Here's a small one: the end stop for a rolling door, two per chest, 3,000 a year. It's in plain view on a black steel track.

The track is a flat bar 25 mm high. A 6 mm screw with a 14 mm head passes through your part and the track. Take the screw's centre on the track's front face as the datum.

The door's hanger is a steel strap 3 mm thick. Its middle runs 9.5 mm in front of the track, and its edge must come to rest 21 mm from the screw, on the side the door comes from. It lands on a bought rubber buffer 24 × 12 mm and 8 mm thick, with a 5 mm push-in stem, which your part holds. Shoved hard, the door hits it with 0.7 kN.

The buffer needs a face square to the track, 21 − 8 = 13 mm from the screw. An L-shaped bracket does that: one leg flat on the track, the other standing out as a lug. It's S235 sheet, lasered, folded once and powder coated.

The blow acts 8 mm from the middle of the leg: 700 × 8 = 5,600 Nmm. At 25 mm wide and 3 mm thick, that gives 149 MPa beside the bend and about 203 MPa across the 6.6 mm screw hole. The direct push adds up to 13 MPa, against a yield of 235. Sheet of 2 mm would yield.

The width matches the track. The lug stands 17 mm out, 1.5 mm past the buffer, whose stem hole is 9.5 mm from the track.

That hole's edge is only 1 mm from the bend, so both holes are drilled after folding. The free corners are rounded 3 mm.

The model, in CadQuery:

```python
"""Stop. From its screw hole on the track's face; the lug is toward +z."""

import cadquery as cq

DOOR_X = 271
BAR_H = 25
BAR_T = 4
TRACK_OFF = 42
STOP_SCREW_X = 527
BAR_CLEAR = 6.6
HANGER_X, STRAP_W, STRAP_T, HOOK_GAP = 220, 30, 3, 20
CORNER_R = 3
STOP_L, STOP_LUG, STOP_T = 25, 17, 3
BUMPER_T = 8
BUMPER_STEM = 5
WHEEL_Y = -TRACK_OFF - BAR_T / 2
DOOR_Y = WHEEL_Y - HOOK_GAP / 2
STOP_X = DOOR_X + HANGER_X + STRAP_W / 2
BUMPER_Y = DOOR_Y - STRAP_T / 2 + TRACK_OFF + BAR_T  # centred on the strap
LUG = STOP_SCREW_X - STOP_X - BUMPER_T

# Strip bent to an inside radius of its own thickness
stop = (
    cq.Workplane("YZ")
    .moveTo(0, LUG - STOP_L)
    .lineTo(0, LUG - 2 * STOP_T)
    .tangentArcPoint((-2 * STOP_T, LUG), relative=False)
    .lineTo(-STOP_LUG, LUG)
    .lineTo(-STOP_LUG, LUG - STOP_T)
    .lineTo(-2 * STOP_T, LUG - STOP_T)
    .tangentArcPoint((-STOP_T, LUG - 2 * STOP_T), relative=False)
    .lineTo(-STOP_T, LUG - STOP_L)
    .close()
    .extrude(BAR_H / 2, both=True)
    .edges("(|Y and <Z) or (|Z and <Y)")
    .fillet(CORNER_R)
)

# Screw hole, then the hole for the bumper's stem
stop = (
    stop.copyWorkplane(cq.Workplane("XZ", origin=(0, -STOP_T, 0)))
    .pushPoints([(0, 0)])
    .hole(BAR_CLEAR, STOP_T)
)
stop = (
    stop.copyWorkplane(cq.Workplane("XY", origin=(0, 0, LUG)))
    .pushPoints([(0, BUMPER_Y)])
    .hole(BUMPER_STEM, STOP_T)
)

result = stop
```
